- Closes the gear case of a robot vacuum's wheel drive and supports its shafts. 300,000 a year.
- Datum, mm: axle x = y = 0; case joint h = 0, outward positive. Seen from inside the case, y is 90° anticlockwise from x, and angles run the same way.
- Case edge: R16 (0, 0); R15.6 (11.5, 11); R17 (47.6, 10.1); R18.7 (55.3, 10.3); R4.3 (−1.2, 18); hollow R3 (39.6, −8.4). A lip stands 1.2 high, 1.7 inside it.
- Bush 4 × 7 × 4, r7 outside, thrust face h 11.3. A press must reach the axle's end, h 15.9.
- Fixed pins, tip / gear face: ⌀2 (43.1, 11.3) 17.5 / 12.9; ⌀2 (28, 7.4) 17.1 / 9.9; ⌀2.5 (13, 10.7) 13.5 / 6.5. Their gears, in turn: ⌀19.2, ⌀24.8, ⌀22.7.
- Motor pinion ⌀7.3 (55.3, 10.3), end h 13.1.
- Cored ⌀4.7 screw posts, tops: (49.1, −1) 11.4; (36, 21.8) 13.6; (16.5, −5.1) 8.6; (−1.2, 18) 8.6; (61.1, −1.6) 3.7. Screws 2.3 × 8, heads ⌀4.4; in the last post 2 × 6, head ⌀3.8.
- Cable channel to close: R18.7–22.3 about the motor, 19–31°, mouth h 0.
- 50 N on bush and thickest pin; grease inside, dust outside.

The bush makes this a bearing support as well as a lid, so it has to be located closely. A round 4.75 mm socket takes the post tip beside the axle. A slot 0.4 mm longer takes the one at the motor end, so an error in the distance between posts cannot jam the fit.

Injection-moulded ABS gives bosses, sockets and lid in one shot, with 1.5 mm walls and 1.5° of draft outside. The lid's underside is flush with the case joint and so closes the cable channel's mouth. A lid 2.2 mm higher would leave the channel open by that much, and the wall beneath it would form a 0.06 mm undercut. The bush is pressed into a 6.94 mm seat against a shoulder. A 4.4 mm hole behind it lets the press back up the axle. Left open, the hole would have only the bush's running gap to keep dust out, so an 8 mm polyester disc with acrylic adhesive closes it once the wheel is on. That is one more piece to buy and one more step in assembly.

Pin sockets have 0.1 mm of play, and a 1.2 mm brace ties the most loaded one to a screw boss and the wall. The face slopes down over the motor, so a raised pad there keeps the cover 0.7 mm from the pinion's end and 0.4 mm from the tips of its teeth. Another pad leaves 1.2 mm of wall over the first pin's tip. Four screw heads sit in 5 mm counterbores, the fifth in one of 4.6 mm.

CAD program (CadQuery, mm):

```python
"""Cover. Z = 0 lies on the crown of its face and Z runs inward to the case joint at 18.5, so Z = 18.5 - h."""

from math import acos, atan2, cos, degrees, dist, radians, sin, tan
import cadquery as cq


def polar(r, angle, centre=(0, 0)):
    return (centre[0] + r * cos(radians(angle)), centre[1] + r * sin(radians(angle)))


def bearing(a, b):
    return degrees(atan2(b[1] - a[1], b[0] - a[0]))


AXLE = (0, 0)
MOTOR = (55.3, 10.3)
STAGES = [(0.5, 12, 37, 5.6, 8), (0.6, 12, 40, 8.6, 11.4), (0.7, 13, 31, 12, 16.2), (0.8, 12, 30, 16.8, 24)]
CENTRES = [m * (small + large) / 2 for m, small, large, *_ in STAGES]
GEAR_1 = polar(CENTRES[0], 175.5, MOTOR)
GEAR_2 = polar(CENTRES[1], 194.5, GEAR_1)
SPAN = dist(AXLE, GEAR_2)
GEAR_3 = polar(CENTRES[3], bearing(AXLE, GEAR_2) + degrees(acos((CENTRES[3] ** 2 + SPAN**2 - CENTRES[2] ** 2) / (2 * CENTRES[3] * SPAN))))
IDLERS = [(GEAR_1, 2, 18, 1), (GEAR_2, 2, 18, 1.4), (GEAR_3, 2.5, 24, 5)]
SOCKET_PLAY = 0.1
END_PLAY = 0.2
DRAFT, BOSS_DRAFT, COVER_DRAFT, WALL = 0.6, 1, 1.5, 1.5
SEAM = 18.5
WAIST, TIER = (39.6, -8.4), (47.6, 10.1)
OUTLINE = [(AXLE, 16), (WAIST, -3), (TIER, 17), ((11.5, 11), 15.6)]  # centres and radii at the seam
STEP_R, STEP_TOP, STEP_FACET = 18.7, 12.5, (71, 35)
CROWN = [(-18, 3.4), (-4, 0.8), (10, 0), (36, 0), (41, 0.4), (46, 1.4), (66, 7.4)]  # X, Z of the cover's face
ROUND_PAD, D_PAD, RING_PAD = (5.5, -0.4), (4.9, 3.2), (2.35, -0.25)  # radius, level
SIGHT_HOLE = 4.4  # the press's anvil backs up the axle through it; an 8 mm adhesive disc closes it afterwards
COVER_SCREWS = [((49.1, -1), 5.8), ((36, 21.8), 3.6), ((16.5, -5.1), 8.6), ((-1.2, 18), 8.6)]
BULGE = (COVER_SCREWS[3][0], 4.3)
CLEAR_D = 2.6
COUNTERBORE_D = 5
BOSS_D = 7
BOSS_FLOOR = 1.3
POST_D = 4.7
SPIGOT_LENGTH = 1.4
SPIGOT_PLAY = 0.05
LEAD_IN = 0.3
SPIGOT_SLOTS = {COVER_SCREWS[3][0]: 0, COVER_SCREWS[0][0]: 0.4}  # by how much each socket is longer than wide
BRIGHT_SCREW = polar(13.25, -64, MOTOR)
BRIGHT_SEAT = 13.5
BRIGHT_D = 2
BRACE_THICK, BRACE_END, BRACE_REACH = 1.2, 9, (13.1, 15)
RAIL = 1.3
LID_FROM, LID_TO, LID_R, LID_TOP = 14, 44, 22.6, SEAM - RAIL  # the lid's underside is flush with the joint
BUSH_D = 7
BUSH_LENGTH = 4
BUSH_PROUD = 0.3
BUSH_PRESS = 0.06
BUSH_BOSS_D = 10.2
INNER_BUSH = 7.2


def belt(circles, grow=0.0):
    """The outline stretched anticlockwise round (centre, radius) pairs; a negative radius is a hollow.

    It is true at the seam and narrows by the cover's draft on the way out.
    """
    circles = [(c, r + grow) for c, r in circles]
    pairs = list(zip(circles, circles[1:] + circles[:1]))
    normals = [bearing(a, b) - degrees(acos((ra - rb) / dist(a, b))) for (a, ra), (b, rb) in pairs]
    first, r_first = circles[0]
    plan = cq.Workplane("XY", origin=(0, 0, SEAM)).moveTo(*polar(r_first, normals[0], first))
    for (_, (b, rb)), normal, following in zip(pairs, normals, normals[1:] + normals[:1]):
        plan = plan.lineTo(*polar(rb, normal, b)).tangentArcPoint(polar(rb, following, b), relative=False)
    return plan.close().extrude(-1 - SEAM, taper=COVER_DRAFT)


def sector(r0, r1, a0, a1, z0, z1, centre=AXLE):
    middle = (a0 + a1) / 2
    return (
        cq.Workplane("XY", origin=(0, 0, z0))
        .moveTo(*polar(r0, a0, centre))
        .lineTo(*polar(r1, a0, centre))
        .threePointArc(polar(r1, middle, centre), polar(r1, a1, centre))
        .lineTo(*polar(r0, a1, centre))
        .threePointArc(polar(r0, middle, centre), polar(r0, a0, centre))
        .close()
        .extrude(z1 - z0)
    )


def strip(a, b, width, z0, z1, draft):
    """A straight wall of even width, true at level z0; it narrows on the way to z1 by the draft angle."""
    length = dist(a, b)
    if draft < 0:  # drawn from its wide end
        grow = 2 * abs(z1 - z0) * tan(radians(-draft))
        length, width = length + grow, width + grow
        z0, z1, draft = z1, z0, -draft
    plane = cq.Plane(((a[0] + b[0]) / 2, (a[1] + b[1]) / 2, z0), (b[0] - a[0], b[1] - a[1], 0), (0, 0, 1))
    return cq.Workplane(plane).rect(length, width).extrude(z1 - z0, taper=draft)


def turned(profile, centre=AXLE):
    """A round body from its (radius, level) corners."""
    body = cq.Workplane("XZ").polyline(profile).close().revolve(360, (0, 0, 0), (0, 1, 0))
    return body.translate((centre[0], centre[1], 0))


def post(centre, d, z0, z1, draft=0.0):
    r1 = d / 2 - abs(z1 - z0) * tan(radians(draft))
    return turned([(0, z0), (d / 2, z0), (r1, z1), (0, z1)], centre)


def under_crown(depth):
    """All that lies nearer the outside than depth below the cover's curved face."""
    p = [(x, z + depth) for x, z in CROWN]
    return (
        cq.Workplane("XZ")
        .moveTo(*p[0])
        .threePointArc(p[1], p[2])
        .lineTo(*p[3])
        .threePointArc(p[4], p[5])
        .lineTo(*p[6])
        .lineTo(p[6][0], -5)
        .lineTo(p[0][0], -5)
        .close()
        .extrude(60, both=True)
    )


def facet(depth):
    x, angle = STEP_FACET
    rise = 5 * tan(radians(angle))
    profile = [(x - 5, STEP_TOP + depth - rise), (x + 5, STEP_TOP + depth + rise), (x + 5, 0), (x - 5, 0)]
    return cq.Workplane("XZ").polyline(profile).close().extrude(60, both=True)


def bush_seat(face, way):
    """The room for a bush whose thrust face lies at that level: lead-in, press seat, shoulder, and the hole behind it."""
    r, hole, mouth, floor = (BUSH_D - BUSH_PRESS) / 2, SIGHT_HOLE, face + way * BUSH_PROUD, face + way * BUSH_LENGTH
    return turned([(0, mouth), (r + LEAD_IN, mouth), (r, mouth + way * 0.4), (r, floor), (hole / 2, floor), (hole / 2 + 0.1, floor + way * 4), (0, floor + way * 4)])


def cover_tier():
    tier = belt(OUTLINE).cut(under_crown(0))
    top = [e for f in tier.faces().vals() if f.normalAt().z < -0.8 for e in f.Edges()]
    rim = [e for e in top if sum(e.isSame(other) for other in top) == 1]
    return tier.newObject(rim).fillet(0.5)


def cover_step():
    return (
        post(MOTOR, 2 * STEP_R, SEAM, STEP_TOP, COVER_DRAFT)
        .cut(facet(0))
        .faces("%CONE")
        .edges()
        .filter(lambda e: e.geomType() != "LINE" and e.Center().z < SEAM - 1 and e.Length() > 8)
        .fillet(0.4)
    )


def spigot_socket(centre, level):
    """The room for a post's tip, with its lead-in; a slot lies along the line to the other post."""
    width, end = POST_D + SPIGOT_PLAY, level + SPIGOT_LENGTH
    longer = SPIGOT_SLOTS[centre]
    if not longer:
        return post(centre, width, level, end).union(post(centre, width + 2 * LEAD_IN, end, end - LEAD_IN, 45))
    angle = bearing(*SPIGOT_SLOTS)
    mouth = width + 2 * LEAD_IN
    socket = cq.Workplane("XY", origin=(*centre, level)).slot2D(width + longer, width, angle).extrude(SPIGOT_LENGTH)
    lead_in = cq.Workplane("XY", origin=(*centre, end)).slot2D(mouth + longer, mouth, angle).extrude(-LEAD_IN, taper=45)
    return socket.union(lead_in)


def cover_room():
    return (
        belt(OUTLINE, -WALL)
        .cut(under_crown(WALL))
        .union(post(MOTOR, 2 * (STEP_R - WALL), SEAM, STEP_TOP + WALL, COVER_DRAFT).cut(facet(WALL + 0.2)))
        .union(post(GEAR_1, 2 * ROUND_PAD[0] - 2, 4, ROUND_PAD[1] + WALL, 15))
        .union(post(MOTOR, 2 * D_PAD[0] - 0.6, 7.5, D_PAD[1] + WALL, 15))
    )


def make_cover():
    cover = cover_tier().union(cover_step())
    cover = cover.union(post(BULGE[0], 2 * BULGE[1], SEAM, -1, COVER_DRAFT).cut(under_crown(0)))
    for centre, (r, level) in ((GEAR_1, ROUND_PAD), (MOTOR, D_PAD), (GEAR_2, RING_PAD)):
        cover = cover.union(turned([(0, level), (r - 0.2, level), (r, level + 0.2), (r + 0.8, level + 3.2), (0, level + 3.2)], centre))
    cover = cover.cut(cover_room())

    # lid over the cable channel
    lid = (
        sector(STEP_R - 0.8, LID_R, LID_FROM, LID_TO, LID_TOP, LID_TOP + RAIL, MOTOR)
        .edges("|Z")
        .filter(lambda e: dist((e.Center().x, e.Center().y), MOTOR) > STEP_R)
        .fillet(1.2)
    )
    cover = cover.union(lid)

    # screw bosses, each tied to the nearest wall
    cover = cover.cut(post(BULGE[0], 2 * (BULGE[1] - WALL + 0.2), SEAM, COVER_SCREWS[3][1] + BOSS_FLOOR, COVER_DRAFT))
    for (centre, seat), tie in zip(COVER_SCREWS, ((-82, 4.8), (90, 4.2), (-74, 5.4), None)):
        end = seat + BOSS_FLOOR + SPIGOT_LENGTH * (centre in SPIGOT_SLOTS)
        boss = post(centre, BOSS_D, end, -1, -BOSS_DRAFT)
        if tie:
            boss = boss.union(strip(centre, polar(tie[1], tie[0], centre), 4, end, -1, -BOSS_DRAFT))
        cover = cover.union(boss.cut(under_crown(WALL / 2)))
        if centre in SPIGOT_SLOTS:
            cover = cover.cut(spigot_socket(centre, seat + BOSS_FLOOR))
        cover = cover.cut(post(centre, COUNTERBORE_D, seat, -1, -1))
        cover = cover.cut(post(centre, CLEAR_D, seat, seat + BOSS_FLOOR))
    bright_boss = (
        post(BRIGHT_SCREW, BOSS_D, STEP_TOP + 0.6, 4, -BOSS_DRAFT)
        .intersect(belt(OUTLINE, -0.6))
        .cut(under_crown(WALL / 2))
    )
    cover = (
        cover.union(post(BRIGHT_SCREW, BOSS_D - 0.4, BRIGHT_SEAT + BOSS_FLOOR, STEP_TOP + 0.5))
        .union(bright_boss)
        .cut(post(BRIGHT_SCREW, COUNTERBORE_D - 0.4, BRIGHT_SEAT, 0, -1))
        .cut(post(BRIGHT_SCREW, BRIGHT_D + 0.4, BRIGHT_SEAT, SEAM))
    )

    # brace for the last pin's socket, along its load, from a screw boss to the wall
    load = bearing(GEAR_3, COVER_SCREWS[2][0])
    cover = cover.union(strip(polar(BRACE_REACH[0], load, GEAR_3), polar(-BRACE_REACH[1], load, GEAR_3), BRACE_THICK, WALL / 2, BRACE_END, DRAFT))

    # sockets that carry and trap the pins' tips, cored down to the wall
    for (centre, d, _, tip), (*_, hub_top, _) in zip(IDLERS, STAGES):
        end = hub_top - END_PLAY
        cover = cover.union(post(centre, d + 2.3, end, 0.8, -BOSS_DRAFT))
        r, floor = (d + SOCKET_PLAY) / 2, tip - END_PLAY
        cover = cover.cut(turned([(0, floor), (r, floor), (r + 0.05, end - 0.4), (r + 0.4, end), (0, end)], centre))
        if floor > WALL:
            cover = cover.cut(post(centre, d - 0.8, floor, WALL, BOSS_DRAFT))

    # seat of the inner bush
    cover = cover.union(post(AXLE, BUSH_BOSS_D, INNER_BUSH - BUSH_PROUD, 1.6, -BOSS_DRAFT))
    return cover.cut(bush_seat(INNER_BUSH, -1))


result = make_cover()
```
